Needed, 600 times a year: the journal on which one side of a robot's wrist gimbal turns, through 45 degrees each way. It is pressed into a reamed 6.00 mm hole through a 4 mm aluminium bar and carries a 696 bearing (bore 6 mm, width 5 mm, inner ring 8.9 mm across), whose near side must stand 1 mm off the bar. The bearing brings up to 500 N across the axis, and nothing may stand out of the bar's far side, where a motor lies 0.5 mm away.

A round part with two fits and a shoulder is turned from bar. I choose stainless 303, which cuts cleanly and needs no plating that would alter the fits.

The shank is 6.03 mm across and 4 mm long, so it ends flush with the bar's far side and is held by 0.03 mm of interference. A collar, 1 mm thick, sets the bearing's distance. At 8 mm across it touches only the inner ring and leaves shield and outer ring free. The journal is 5 mm long, as wide as the bearing, and 6.005 mm across, for a light press. Both ends have a 0.3 mm chamfer to start them straight, and the journal's end has a small centre hole.

The load acts 3.5 mm from the bar: 500 x 3.5 = 1750 N mm, on a 6 mm pin with a section modulus of 21 mm3, is 83 MPa. That is about a third of the steel's yield.

CAD program (CadQuery, mm):

```python
"""Pivot pin. Along z from the gimbal bar's inner face."""

import cadquery as cq

FINE_LEAD_IN = 0.3
PRESS, SEAT_PRESS = 0.03, 0.01  # interference of pins; of bearing seats
PIVOT_BEARING_BORE, PIVOT_BEARING_WIDTH = 6, 5
BAR_T = 4
COLLAR_D = 8
COLLAR_L = 1
PIN_CENTRE = 2

pin = (
    cq.Workplane("XY")
    .circle((PIVOT_BEARING_BORE + PRESS) / 2)
    .extrude(BAR_T)
    .faces("<Z")
    .edges()
    .chamfer(FINE_LEAD_IN)
    .faces(">Z")
    .workplane()
    .circle(COLLAR_D / 2)
    .extrude(COLLAR_L)
    .faces(">Z")
    .workplane()
    .circle((PIVOT_BEARING_BORE + SEAT_PRESS / 2) / 2)
    .extrude(PIVOT_BEARING_WIDTH)
    .faces(">Z")
    .edges()
    .chamfer(FINE_LEAD_IN)
    .faces(">Z")
    .workplane()
    .hole(PIN_CENTRE, PIN_CENTRE)
)

result = pin
```
